Two batteries and ten loads of a drone meet at one negative conductor, which you are to design. Coordinates are from its middle, in mm.

The batteries' M8 terminals are at (55, 34) and (−55, −34). Eight motor controllers connect with M5 at x = ±55, y = ±52 and ±68; two small converters at (±55, 84). Each controller draws 45 A in hover and 110 A for moments. If one battery drops out, the other must hold the hover.

The plate lies flat on plastic bosses. An insulating block covers its middle, 82 mm wide and, between y = ±13, 136 mm; its 9 mm posts at (±10, ±60) must pass. All terminals stay open to a screwdriver from above. Stay within 140 × 200 mm. The bay is sealed, but may be damp. Quantity: 50 a year.

The terminals stand in two rows, so the plate becomes an H: two strips 18 mm wide, joined by a 22 mm waist that passes under the insulating block. The posts rise through the open parts, and every terminal lies outside the block.

I choose 3 mm copper. With both batteries on, a strip carries 220 A at peak from its battery toward either pair of controllers: 4.1 A/mm² in 54 mm². With one battery out, 180 A crosses the waist in hover, or 2.7 A/mm², and the strip leading to it carries 270 A, or 5 A/mm². That is the highest steady figure, and it lasts only until landing.

The outline and holes are laser-cut in one go, with no bends. Corners are rounded to 3 mm, so they don't cut into leads. Tin plating keeps the contact faces sound in damp air.

The model, in FreeCAD:

```python
"""Minus bus plate. An H: its waist passes under the insulating block, and its terminals lie open on both sides of the block.

The origin is the middle of the waist. The plate is drawn with its terminals open upward; in the drone it hangs upside down.
"""

import FreeCAD as App
import Part
from FreeCAD import Vector

CLEAR = {3: 3.4, 4: 4.5, 5: 5.5, 6: 6.6, 8: 9, 10: 10.2}
PACK_PORTS = ((128, 0), (128, -34), (128, 30))
BUS_T = 3
MINUS_X = 55
MINUS_W = 18
MINUS_WAIST = 22
MINUS_STUDS_Y = (52, 68)
MINUS_TAP_Y = 84
BOTH = (1, -1)


def both(points):
    return [(s * p[0], *p[1:]) for p in points for s in BOTH]


def symmetric(half):
    return [*half, *((-x, y) for x, y in reversed(half))]


QUADRANTS = [(1, -1), (-1, -1), (-1, 1), (1, 1)]  # signs of x and y for the four pairs of controllers
MINUS_STUDS = [(sx * MINUS_X, sy * y) for sx, sy in QUADRANTS for y in MINUS_STUDS_Y] + both([(MINUS_X, MINUS_TAP_Y)])
MINUS_PACK_STUDS = [(s * MINUS_X, -s * PACK_PORTS[1][1]) for s in BOTH]
MINUS_ENDS = (-MINUS_STUDS_Y[-1] - MINUS_W / 2, MINUS_TAP_Y + MINUS_W / 2)

inner, outer = MINUS_X - MINUS_W / 2, MINUS_X + MINUS_W / 2
half = [(inner, -MINUS_WAIST / 2), (inner, MINUS_ENDS[0]), (outer, MINUS_ENDS[0]), (outer, MINUS_ENDS[1]), (inner, MINUS_ENDS[1]), (inner, MINUS_WAIST / 2)]
corners = [Vector(x, y, 0) for x, y in symmetric(half)]
flat = Part.Face(Part.makePolygon(corners + corners[:1]))
bus = flat.extrude(Vector(0, 0, BUS_T))
bus = bus.makeFillet(3, [e for e in bus.Edges if abs(e.CenterOfMass.z - BUS_T / 2) < 1e-6])

holes = []
for d, points in ((CLEAR[5], MINUS_STUDS), (CLEAR[8], MINUS_PACK_STUDS)):
    for x, y in points:
        holes.append(Part.makeCylinder(d / 2, BUS_T + 2, Vector(x, y, -1)))

result = bus.cut(holes)
Part.show(result)
```
